- The upper wall of a robot's box-shaped forearm, which houses a screw drive. The elbow servo lifts the forearm, so weight counts, and the drive should stay visible and aired.
- Datum: x from the elbow axis along the forearm, y from its middle. The wall's underside lies 24 mm above the axis.
- Side walls: inner faces at y ±36, 6 mm thick, with 20.2 x 6.2 mm slots at x 80, 118, 197 and 235 and screws at x 99 and 216.
- Front wall: rear face at x 266, with one such slot at y 0 and screws at y ±20.
- A motor bulkhead, x 97 to 103, is screwed from above at x 100, y 0.
- The elbow housing, 30 mm in radius about the axis, must swing free.
- Load: 2.2 N m of bending at the elbow, shared with a like wall 54 mm below.
- 40 a year.

As one flange of the box, this wall carries 2.2/0.054 = 41 N along its length. Laser-cut plywood of 6 mm is plenty: at the widest opening 34 x 6 mm of wood remains, and the stress is 0.2 MPa.

That margin pays for eight slots, 38 x 8 mm. They save about 13% of the wall's weight and leave the drive in view. The 9.6 mm bars between them are wide enough for the bulkhead's screw hole at x 100.

Four 20 mm tabs on each side and one at the front lock it into the other walls. The edge screws have 1.4 mm pilots, drilled 11 mm deep after cutting, which end 6 mm short of the slots.

It starts at x 38. Its lower corner is then 45 mm from the elbow axis, and the housing passes with 15 mm to spare.

The part in FreeCAD (millimetres):

```python
"""Forearm top."""

import FreeCAD as App
import Part
from FreeCAD import Vector

X = Vector(1, 0, 0)
Y = Vector(0, 1, 0)
Z = Vector(0, 0, 1)
T = 6  # set to the measured thickness of each batch
EDGE_HOLE, EDGE_PILOT, EDGE_DEPTH = 2.4, 1.4, 11
PILOT_22 = 1.6


class Seam:  # places along the line where two plates meet
    def __init__(self, tabs, length, screws):
        self.tabs = tabs
        self.length = length
        self.screws = screws


VENT_PITCH = 17.6
FORE_Y = 36
FORE_START = 38
FORE_END = 266
FORE_SEAM = Seam((80, 118, 197, 235), 20, (99, 216))
FORE_END_SEAM = Seam((0,), 20, (-20, 20))
STEPPER_X = 97
LOOM_X = 48
LOOM_HOLES = 42
LOOM_BODY = (9, 28, 8)


def grid(pitch, at=(0, 0)):
    """The corners of a hole pattern; a pitch of 0 leaves a pair."""
    return sorted({(at[0] + i * pitch[0] / 2, at[1] + j * pitch[1] / 2) for i in (-1, 1) for j in (-1, 1)})


def panel(x0, x1, y0, y1):
    return Part.makeBox(x1 - x0, y1 - y0, T, Vector(x0, y0, 0))


def holes(points, d):
    return [Part.makeCylinder(d / 2, T, Vector(x, y, 0)) for x, y in points]


def vents(points, length, width, angle=0):
    r = width / 2
    h = length / 2 - r
    a, b, c, d = Vector(-h, -r, 0), Vector(h, -r, 0), Vector(h, r, 0), Vector(-h, r, 0)
    outline = Part.Wire([
        Part.LineSegment(a, b).toShape(),
        Part.Arc(b, Vector(h + r, 0, 0), c).toShape(),
        Part.LineSegment(c, d).toShape(),
        Part.Arc(d, Vector(-h - r, 0, 0), a).toShape(),
    ])
    slot = Part.Face(outline).extrude(Z * T)
    slot.rotate(Vector(0, 0, 0), Z, angle)
    return [slot.translated(Vector(x, y, 0)) for x, y in points]


def on_line(places, x, y):
    return [(x, p) if y is None else (p, y) for p in places]


def tabs(seam, x=None, y=None):
    """Tabs on the line x or y, the middle of the plate that they enter."""
    dx, dy = (T, seam.length) if y is None else (seam.length, T)
    return [panel(px - dx / 2, px + dx / 2, py - dy / 2, py + dy / 2) for px, py in on_line(seam.tabs, x, y)]


def pilots(seam, way, x=None, y=None):
    """Pilot holes for the seam's screws, drilled along way into the edge x or y."""
    return [Part.makeCylinder(EDGE_PILOT / 2, EDGE_DEPTH, Vector(px, py, T / 2), way)
            for px, py in on_line(seam.screws, x, y)]


notched = False

plate = panel(FORE_START, FORE_END, -FORE_Y, FORE_Y)
added = tabs(FORE_END_SEAM, x=FORE_END + T / 2)
for side in (-1, 1):
    added += tabs(FORE_SEAM, y=side * (FORE_Y + T / 2))
plate = plate.multiFuse(added).removeSplitter()

cuts = vents([(91 + k * VENT_PITCH, 0) for k in range(8)], 38, 8, 90)
cuts += holes([(STEPPER_X + T / 2, 0)], EDGE_HOLE)
if notched:
    cuts.append(panel(FORE_START, LOOM_X + LOOM_BODY[0] / 2 + 0.4, -LOOM_BODY[1] / 2 - 0.4, LOOM_BODY[1] / 2 + 0.4))
    cuts += holes(grid((0, LOOM_HOLES), (LOOM_X, 0)), PILOT_22)
for side in (-1, 1):
    cuts += pilots(FORE_SEAM, Y * -side, y=side * FORE_Y)
cuts += pilots(FORE_END_SEAM, X * -1, x=FORE_END)

result = plate.cut(cuts)
Part.show(result)
```
